- Seals the gear room in the side of a robot's wrist against coolant, IP67, and keeps the grease in.
- Datum: the bend axis; x toward the tool, z up, in mm.
- The housing's flat face is 104 high at the axis and at its front end; between them the casting's draft swells it to nearly 108, at x 108. It is round about the axis at the rear, and ends square at x 124 with sharp corners.
- The room's mouth runs from x −34 to 114 and z −36 to 36, with 26 mm corners.
- A rubber gasket, 1 thick, lies between; it should be squeezed by about 0.2 everywhere.
- Screw heads on the gears end 0.6 below the housing's face.
- The wrist swings close to workpieces, so nothing should stand out further than it must.
- Opened only to service the gears. 400 a year.

An even squeeze on the gasket is the whole task, and it depends on stiffness between the screws. A thin sheet would bow up there. I laser cut the cover from 6 mm 5052 sheet, flat on both sides; the gear screws inside stay below the face, so it needs no bulge.

Its outline follows the housing's face, but stays 104 high, up to 2 mm inside the swell on each side, and has 8 mm corners at the front. Seven M5 screws stand 56 to 61 apart round the edge: one behind the axis, two above, two below and two at the front.

At the front the rim is only 10 mm wide between the room and the edge. The two screws there go to z 30 and −30, where the room's round corners fall away and leave nearly 5 mm of gasket inside each hole.

CAD program (CadQuery, mm):

```python
"""Yoke cover, drawn flat about the bend axis: x toward the tool, y down (the brief's -z), z outward from the gasket."""

import cadquery as cq


def mirrored(half):
    """A closed outline from its half on the positive side of the second coordinate."""
    return half + [(u, -v) for u, v in reversed(half)]


CLEARANCE = 5.5  # M5
J6_SEAT = 125
YOKE_H = 104
YOKE_COVER_T = 6
YOKE_COVER_SCREWS = [(-43, 0), *mirrored([(0, 43), (60, 43), (115, 30)])]

front = J6_SEAT - 1

cover = (
    cq.Workplane("XY")
    .moveTo(0, YOKE_H / 2)
    .threePointArc((-YOKE_H / 2, 0), (0, -YOKE_H / 2))
    .lineTo(front, -YOKE_H / 2)
    .lineTo(front, YOKE_H / 2)
    .close()
    .extrude(YOKE_COVER_T)
    .edges("|Z and >X")
    .fillet(8)
    .faces(">Z")
    .workplane(origin=(0, 0, 0))
    .pushPoints(YOKE_COVER_SCREWS)
    .hole(CLEARANCE)
)

result = cover
```
